This is the fixed half of the joint that lets a drone's arm swing back for transport. Datum: middle of the face that the arm butts against; x runs out along the arm, z up.

- Deck plates at z ±26, with holes for M5 at x -6.5 and -33.5 and for 5 mm dowels at x -20, all at y ±17.5. A frame rail leaves 47 mm behind the face.
- Arm knuckle, 32 mm high over its bushes and 20 mm across, on an 8 mm pin at (0, -35). It turns up to 120°, until its heel rests on this part's side at y -24.
- Swing bolt's eye, 9 mm thick and 18 mm across, with a 0.5 mm wave washer, on an 8 mm pin at (-13, 42).
- An 11 mm cable passes along x; so must its 20 × 13 mm plug. Two fittings guard the cable: at the face a snap bush for a 25 mm hole in a 7 mm wall, and at the back a rubber grommet for a 25 mm hole in a 3 mm wall, which gives as the plug is pushed through.

Worst load: 163 N·m lifting the arm, pulling 3.4 kN on each pin. Hosed daily. 8,000 a year.

Seen from above, every feature except the slots and the cable's way has one outline, so I extrude that outline in 6061-T6 and saw it slightly long. Milling then brings it to 52 mm and cuts the two slots, the bores and the threads.

The arm butts on a land 22 mm wide that stands 1 mm proud, about midway between the pins. Both then pull about equally, and dirt on the rest of the face does no harm.

The fork for the knuckle is open 32.4 mm and leaves two legs of 9.8 mm. The bolt's slot is 9.7 mm, for eye and washer. The bolt's lug is hollow to save metal.

A 25 mm way runs along x. The plug measures at most 23.9 mm across its corners, so it passes before the bush goes in. The way's mouth opens to 30 mm for a rounded bush.

The block is hollow behind a 7 mm front wall. Solid flanks 11 mm wide remain for the M5 threads and dowels at top and bottom.

The model, in build123d:

```python
"""Hinge base."""

import functools
import math
from build123d import *

DOWN = (Align.CENTER, Align.CENTER, Align.MAX)
SIDES = (-1, 1)  # bottom, top
PITCH = {3: 0.5, 4: 0.7, 5: 0.8, 6: 1.0, 8: 1.25}  # metric coarse threads
DOWEL_D = 5
DOWEL_L = 12
DOWEL_PRESS = 0.02
BAY_H = 52
HINGE_HALF, BASE_L, BASE_WALLS = 24, 40, (3, 7)
BASE_SCREWS, BASE_DOWELS = [(x, y) for x in (-6.5, -33.5) for y in (-17.5, 17.5)], [(-20, y) for y in (-17.5, 17.5)]
LAND_Y, LAND_H = (-6, 16), 1  # the faces butt only here, midway between pin and bolt
HINGE_AT = (0, -35)
KNUCKLE_R = 10
FORK_GAP = 32.4
HINGE_PIN_D = 8
BOLT_AT = (-13, 42)
BOLT_EYE_W = 9
WAVE_GAP = 0.7
LUG_R, LUG_FEET, LUG_VOID = 8.5, (-2, -34), ((-27, 24), (-7, 24), (-7.5, 33), (-21.5, 33))
WAY_D = 25
WAY_MOUTH_D = 30


def turned(point, angle, about=(0, 0)):
    c, s = math.cos(math.radians(angle)), math.sin(math.radians(angle))
    return (about[0] + point[0] * c - point[1] * s, about[1] + point[0] * s + point[1] * c)


def web(radius, at, *feet):
    """A round lug at a point, with straight flanks that run to two feet."""
    touch = []
    for foot, hand in zip(feet, (1, -1)):
        dx, dy = foot[0] - at[0], foot[1] - at[1]
        touch.append(turned((radius, 0), math.degrees(math.atan2(dy, dx) + hand * math.acos(radius / math.hypot(dx, dy))), at))
    away = math.degrees(math.atan2(2 * at[1] - feet[0][1] - feet[1][1], 2 * at[0] - feet[0][0] - feet[1][0]))
    with BuildSketch() as lug:
        with BuildLine():
            Polyline(touch[0], *feet, touch[1])
            ThreePointArc(touch[1], turned((radius, 0), away, at), touch[0])
        make_face()
    return lug.sketch


@functools.cache
def tapped(size, depth):
    """A blind tapped hole that runs down from z = 0, drilled three pitches deeper than its thread."""
    with BuildPart() as hole:
        Cylinder(size / 2, depth, align=DOWN)
        Cylinder((size - PITCH[size]) / 2, depth + 3 * PITCH[size], align=DOWN)
    return hole.part


def base_section():
    with BuildSketch() as section:
        with Locations((-LAND_H, 0)):
            Rectangle(BASE_L - LAND_H, 2 * HINGE_HALF, align=(Align.MAX, Align.CENTER))
        fillet(section.vertices().group_by(Axis.X)[0], 2)
        Polygon((-LAND_H, LAND_Y[0] - LAND_H), (0, LAND_Y[0]), (0, LAND_Y[1]), (-LAND_H, LAND_Y[1] + LAND_H), align=None)
        add(web(KNUCKLE_R, HINGE_AT, (-22, -HINGE_HALF), (-LAND_H, -HINGE_HALF)))
        add(web(LUG_R, BOLT_AT, *[(x, HINGE_HALF) for x in LUG_FEET]))
        with BuildSketch(mode=Mode.SUBTRACT) as voids:
            with Locations((-BASE_WALLS[1], 0)):
                Rectangle(BASE_L - sum(BASE_WALLS), WAY_D + 1, align=(Align.MAX, Align.CENTER))
            Polygon(*LUG_VOID, align=None)
            fillet(voids.vertices(), 2)
    return section.sketch


with BuildPart() as base:
    extrude(base_section(), amount=BAY_H / 2, both=True)
    with Locations((0, -HINGE_HALF)):
        Box(80, 30, FORK_GAP, align=(Align.CENTER, Align.MAX, Align.CENTER), mode=Mode.SUBTRACT)
    with Locations((0, HINGE_HALF, WAVE_GAP / 2)):
        Box(80, 30, BOLT_EYE_W + WAVE_GAP, align=(Align.CENTER, Align.MIN, Align.CENTER), mode=Mode.SUBTRACT)
    with Locations(Plane.YZ):
        CounterSinkHole(WAY_D / 2, WAY_MOUTH_D / 2, counter_sink_angle=90)
    with Locations(*[(*at, BAY_H / 2) for at in (HINGE_AT, BOLT_AT)]):
        CounterSinkHole(HINGE_PIN_D / 2, HINGE_PIN_D / 2 + 0.4, counter_sink_angle=90)
    for end in SIDES:
        with Locations(*[Pos(*at, end * BAY_H / 2) * Rot(90 - 90 * end, 0, 0) for at in BASE_SCREWS]):
            add(tapped(5, 10), mode=Mode.SUBTRACT)
        with Locations(*[Pos(*at, end * BAY_H / 2) * Rot(90 - 90 * end, 0, 0) for at in BASE_DOWELS]):
            CounterSinkHole((DOWEL_D - DOWEL_PRESS) / 2, DOWEL_D / 2 + 0.3, DOWEL_L - 1, 90)
            Hole(DOWEL_D / 2 - 0.1, DOWEL_L)

result = base.part
```
